On the stem of a small suction valve, this piece holds the valve's spring and limits its opening. The stem is 2.96 mm across, with a groove 2.55 mm in diameter and 0.9 mm wide that starts 1.1 mm below its tip. With the valve shut, a fixed guide neck, 4.8 mm outside and 3 mm inside, ends 3.3 mm below the tip, and the valve may open by 0.8 mm before the piece stops on it. The spring is 5 mm inside and 6 mm outside, needs its upper end 0.8 mm below the tip, and pushes with about 6 N when open; there is a 9.5 mm bore around, filled with diesel. The pump takes three, so 300,000 a year, and they are never taken off.

Since it never comes off, I crimp it on: no thread, no clip, and nothing to work loose on so small a stem. That needs a soft steel, so it is C10C, cold-headed and pierced, and left unhardened. The crimp pushes a band of the hub into the stem's groove and leaves a 4.5 mm waist outside.

The hub is 4.8 mm across, to centre the spring and to meet the guide neck over its full ring. It is 2.5 mm long: with its top level with the stem's tip, its lower end stands 0.8 mm above the neck, which sets the lift. A 7 mm flange, 0.8 mm thick, covers the spring's end and leaves 1.25 mm all round for fuel.

CAD program (CadQuery, mm):

```python
"""Spring retainer, as crimped on.

z = 0 is the hub's lower end, 2.5 mm below the stem's tip; z points towards the tip.
"""

import cadquery as cq

PLAY = 0.04
GUIDE_D = 4.8
STEM_D = 3
RETAINER_L = 2.5
RETAINER_D = 7
RETAINER_T = 0.8
CRIMP_Z, CRIMP_W, CRIMP_GROOVE, CRIMP_WAIST = 0.5, 0.9, 2.55, 4.5

bore = STEM_D - PLAY

# Half section (radius, z): up the outside, then down the bore
result = (
    cq.Workplane("XZ")
    .polyline([
        (bore / 2, 0),
        (GUIDE_D / 2, 0),
        (GUIDE_D / 2, CRIMP_Z),
        (CRIMP_WAIST / 2, CRIMP_Z),
        (CRIMP_WAIST / 2, CRIMP_Z + CRIMP_W),
        (GUIDE_D / 2, CRIMP_Z + CRIMP_W),
        (GUIDE_D / 2, RETAINER_L - RETAINER_T),
        (RETAINER_D / 2, RETAINER_L - RETAINER_T),
        (RETAINER_D / 2, RETAINER_L),
        (bore / 2, RETAINER_L),
        (bore / 2, CRIMP_Z + CRIMP_W),
        (CRIMP_GROOVE / 2, CRIMP_Z + CRIMP_W),
        (CRIMP_GROOVE / 2, CRIMP_Z),
        (bore / 2, CRIMP_Z),
    ])
    .close()
    .revolve(360, (0, 0, 0), (0, 1, 0))
)
```
